Lid under a drone's motor pod that carries the motor's controller and cools it. Datum: centre of the lid's outside face, z into the pod.
- Pod: opening 68 mm across. Round it, at z = 2, lies a seat with an O-ring 70 × 1.5 and four M2.5 threads at radius 40.5, on the diagonals. The outside should end flush.
- Controller: round board, 66 across and 1.6 thick, with 3.2 mm holes for M3 at (0, 27.5), (0, −27.5) and (−27.5, 0).
- Its transistors cover 14 × 40 mm, centred on x = 13. They give their heat down through the board; a soft pad, 1 mm thick, bridges the gap.
- Up to 24 A a phase. Outside: moving air and rain. Inside must stay dry.
- Four per aircraft, 240 a year.

Heat has to go from a small patch of the board to the open air through a watertight lid. I mill the lid from 6061-T6, so that pedestal, posts and plate are one piece of metal with no joint in the heat's path.

The plate is 2 mm thick and fills the seat's depth. It is 76 mm across, enough to cover the O-ring, with four ears for the screws. Their heads are countersunk to lie flush.

Three posts hold the board at 6 mm. The pedestal under the transistors is 5.2 mm high, which leaves 0.8 mm and squeezes the 1 mm pad by a fifth.

The M3 holes in the posts are blind. A 2.5 mm end mill cuts them 5 mm deep with a flat bottom and leaves 1 mm of metal, so no water can follow a thread inside. The point of a common drill would go 0.75 mm deeper and leave only 0.25 mm. The screw holes in the ears lie outside the O-ring.

Black anodising protects the face; the threads are plugged meanwhile.

The model, in build123d:

```python
"""Heat spreader."""

import math
from build123d import *

DOWN = (Align.CENTER, Align.CENTER, Align.MAX)
CLEAR = {2: 2.4, 2.5: 2.9, 3: 3.4, 4: 4.5}  # clearance holes, by screw size
PITCH = {2: 0.4, 2.5: 0.45, 3: 0.5, 4: 0.7}
SPREADER_D, SPREADER_T = 76, 2
SPREADER_SCREW_R, SINK_D, SPREADER_EAR_D = 40.5, 5.6, 8.4  # ISO 10642 M2.5
ESC_Z = 6
ESC_HOLES = [(0, 27.5), (0, -27.5), (-27.5, 0)]
ESC_POST_D = 7
ESC_TAP_L = 4.2
ESC_DRILL_L = 5
PEDESTAL_X = 13
PEDESTAL = (14, 40)
PEDESTAL_H = 5.2
FLIP = Rot(180, 0, 0)


def spreader_outline(grow=0):
    with BuildSketch(mode=Mode.PRIVATE) as outline:
        Circle(SPREADER_D / 2 + grow)
        with PolarLocations(SPREADER_SCREW_R, 4, 45):
            Circle(SPREADER_EAR_D / 2 + grow)
        fillet([v for v in outline.vertices() if abs(math.hypot(v.X, v.Y) - SPREADER_D / 2 - grow) < 0.01 and abs(v.Y) > 1], 4 - grow)
    return outline.sketch


with BuildPart() as spreader:
    extrude(spreader_outline(), SPREADER_T)
    with BuildSketch(Plane((PEDESTAL_X, 0, 0))):
        RectangleRounded(*PEDESTAL, 3)
    extrude(amount=PEDESTAL_H)
    with Locations((0, 0, ESC_Z)), Locations(*ESC_HOLES):
        Cylinder(ESC_POST_D / 2, ESC_Z, align=DOWN)
        Cylinder(3 / 2, ESC_TAP_L, align=DOWN, mode=Mode.SUBTRACT)  # M3
        Cylinder((3 - PITCH[3]) / 2, ESC_DRILL_L, align=DOWN, mode=Mode.SUBTRACT)
    with Locations(FLIP), PolarLocations(SPREADER_SCREW_R, 4, 45):
        CounterSinkHole(CLEAR[2.5] / 2, SINK_D / 2, counter_sink_angle=90)

result = spreader.part
```
